- Foot of a bench robot arm. It carries the first joint and takes in the supply. 2,000 a year.
- Datum: underside z = 0, on the joint's axis; the supply socket faces +x.
- Bench: four M8 screws on a 148 mm circle at 45° to x; two 6 mm dowels on that circle at x = 10.
- Joint: its 111.9 mm spigot enters 6.5 mm below a rim at z = 51. Ten M4 screws on a 100 mm circle, at 30° steps without 0° and 180°, reach 8.5 mm into the base. A 4 mm stop pin at 180° stands 3 mm proud. A radial M3 locking screw sits at 0°, z = 47.75, its head seated 58.3 mm from the axis.
- Socket: 33 mm square plate, 23.6 mm body, M3 screws on a 26 mm square, centre z = 22.
- Inside: a wire coil 82 mm across between z = 5 and 30, a saddle for its tie (M3) and an earth screw (M4). Access from below, closed by a 110 mm cover with four M3 screws on a 100 mm circle.
- Load: 220 N m tilting, 217 N m twisting.
- Indoors, IP54.

The bench circle sets the foot: 170 mm across leaves 2.5 mm outside the 17 mm spot faces. The foot is 22 mm thick and the M8 heads clamp on 20 mm of it. Tilting by 220 N m pulls each far screw with under 1 kN.

I turn it from 6061 bar and mill the rest, so that no casting tool has to be paid for at 2,000 a year. Above the foot the neck is 120 mm across, which leaves 4 mm of wall round the joint's recess. A 40 mm wide block runs out to a flat at x = 82 for the socket.

Inside, an 88 mm room holds the coil, and the M4 coupling threads run down into the solid wall outside it. A ledge 9.5 mm thick closes the room's top round a 60 mm throat. Tie and earth threads go 6 mm into it from below; with their drill points they leave over 1 mm under the joint's seat. The anodising is masked where needed.

The model, in CadQuery:

```python
"""Base."""

import math
import cadquery as cq

SHOULDER_HEIGHT = 122
PITCH = {3: 0.5, 4: 0.7}
TAP_DRILL = {3: 2.5, 4: 3.3}
POINT = 0.3  # height of a drill's point, in diameters
LEAD = 0.4  # lead-in chamfers
COUPLING_ANGLES = [a for a in range(30, 360, 30) if a != 180]  # from the locating screw
SPOT_FACE = 8
LOCATING_HOLE = 3.1
PIN = 8
STOP_HEIGHT = 3

# The large joint module's coupling
NECK = 58.5
OUT = 71  # centre to the output coupling
BOLT = 4
BOLT_CIRCLE = 50
BOLT_THREAD = 9.6
SPIGOT = 56
RECESS = 6.5

BASE_R, BASE_FLANGE, BASE_NECK = 85, 22, 60
BASE_HEIGHT = SHOULDER_HEIGHT - OUT
BASE_CIRCLE, BASE_HOLE, BASE_SPOT, BASE_SEAT = 74, 8.5, 17, 20
DOWEL, DOWEL_OFFSET = 6, 10
BASE_THREAD, LEDGE_THREAD = 7, 6  # the second is in the ledge under the coupling's seat
BLOCK_WIDTH, BLOCK_HEIGHT, BLOCK_BLEND = 40, 42, 10
BASE_ROOM = 44
COVER_R = 55
COVER_RECESS = 4.5
COVER_CIRCLE = 50
SOCKET_Z = 22
SOCKET_BORE = 24
SOCKET_HOLES = 26
EARTH_AT, EARTH_DEPTH, BASE_THROAT = (37, 45), 35, 30  # earth screw's radius, angle and ledge
BASE_TIE_ANGLE = -140
SOCKET_FACE = math.floor(math.sqrt(BASE_R**2 - (BLOCK_WIDTH / 2) ** 2))


def at(radius, angle):
    """A place on a circle."""
    return radius * math.cos(math.radians(angle)), radius * math.sin(math.radians(angle))


def turned(outline):
    """Revolves an outline of (radius, z) about z."""
    return cq.Workplane("XZ").polyline(outline).close().revolve(360, (0, 0, 0), (0, 1, 0))


def bored(places, outline):
    """Tools for a hole of that outline at each place, down its z."""
    tool = turned(outline).val()
    return places.eachpoint(lambda place: tool.moved(place), True)


def tapped(places, d, depth):
    """Blind threads, drilled two pitches deeper."""
    core, floor = TAP_DRILL[d], depth + 2 * PITCH[d]
    return bored(places, [(0, 0), (d / 2, 0), (d / 2, -depth), (core / 2, -depth), (core / 2, -floor), (0, -floor - POINT * core)])


def reamed(places, d, depth):
    """Blind holes for pins, drilled a little deeper."""
    return bored(places, [(0, 0), (d / 2, 0), (d / 2, -depth), (d / 2 - 0.1, -depth), (d / 2 - 0.1, -depth - 0.6), (0, -depth - 0.6)])


def ledge(radius, angle):
    """A place under the ledge, facing down."""
    return cq.Workplane("YX", origin=(*at(radius, angle), EARTH_DEPTH)).pushPoints([(0, 0)])


# The base's neck with the socket's block
base = (
    cq.Workplane("XY")
    .circle(BASE_NECK)
    .extrude(BLOCK_HEIGHT)
    .union(cq.Workplane("XY").box(BASE_R, BLOCK_WIDTH, BLOCK_HEIGHT, centered=(False, True, False)))
    .edges("|Z")
    .filter(lambda e: 0 < e.Center().x < BASE_NECK)
    .fillet(BLOCK_BLEND)
)
neck = (
    cq.Workplane("XY", origin=(0, 0, BLOCK_HEIGHT))
    .circle(BASE_NECK)
    .extrude(BASE_HEIGHT - BLOCK_HEIGHT)
    .faces(">Z")
    .edges()
    .chamfer(1)
)
base = base.union(cq.Workplane("XY").circle(BASE_R).extrude(BASE_FLANGE)).union(neck)

# Flat for the socket
base = base.cut(cq.Workplane("YZ", origin=(SOCKET_FACE, 0, 0)).rect(3 * BASE_R, 3 * BASE_HEIGHT).extrude(BASE_R))

# From the floor up through the coupling's recess
seat = BASE_HEIGHT - RECESS
base = base.cut(
    turned(
        [
            (0, 0),
            (COVER_R + 0.3, 0),
            (COVER_R + 0.3, COVER_RECESS),
            (BASE_ROOM, COVER_RECESS),
            (BASE_ROOM, EARTH_DEPTH),
            (BASE_THROAT, EARTH_DEPTH),
            (BASE_THROAT, seat),
            (SPIGOT, seat),
            (SPIGOT, BASE_HEIGHT - LEAD),
            (SPIGOT + LEAD, BASE_HEIGHT),
            (0, BASE_HEIGHT),
        ]
    )
)

# Coupling: ten threads and the holes of stop pin and locating screw
coupling = cq.Workplane("XY", origin=(0, 0, seat))
locating_screw = cq.Workplane("YZ", origin=(NECK - 0.2, 0, BASE_HEIGHT - RECESS / 2))
base = (
    base.cut(tapped(coupling.pushPoints([at(BOLT_CIRCLE, a) for a in COUPLING_ANGLES]), BOLT, BOLT_THREAD))
    .cut(reamed(coupling.pushPoints([at(BOLT_CIRCLE, 180)]), BOLT, PIN - STOP_HEIGHT))
    .cut(locating_screw.circle(SPOT_FACE / 2).extrude(3))
    .cut(locating_screw.circle(LOCATING_HOLE / 2).extrude(SPIGOT - NECK - 0.5))
)

# Flange: screws and dowels
flange = cq.Workplane("XY", origin=(0, 0, BASE_FLANGE))
dowel_y = math.sqrt(BASE_CIRCLE**2 - DOWEL_OFFSET**2)
base = (
    base.copyWorkplane(flange)
    .polarArray(BASE_CIRCLE, 45, 360, 4)
    .cboreHole(BASE_HOLE, BASE_SPOT, BASE_FLANGE - BASE_SEAT, BASE_FLANGE)
    .copyWorkplane(flange)
    .pushPoints([(DOWEL_OFFSET, dowel_y), (DOWEL_OFFSET, -dowel_y)])
    .hole(DOWEL, BASE_FLANGE)
)

# Socket, cover, cable tie and earth
socket = cq.Workplane("YZ", origin=(SOCKET_FACE, 0, SOCKET_Z))
cover = cq.Workplane("YX", origin=(0, 0, COVER_RECESS))
base = (
    base.cut(socket.circle(SOCKET_BORE / 2).extrude(-(SOCKET_FACE - BASE_ROOM + 3)))
    .cut(tapped(socket.rarray(SOCKET_HOLES, SOCKET_HOLES, 2, 2), 3, BASE_THREAD))
    .cut(tapped(cover.polarArray(COVER_CIRCLE, 45, 360, 4), 3, BASE_THREAD))
    .cut(tapped(ledge(EARTH_AT[0] - 1, BASE_TIE_ANGLE), 3, LEDGE_THREAD))
    .cut(tapped(ledge(*EARTH_AT), 4, LEDGE_THREAD))
)

result = base
```
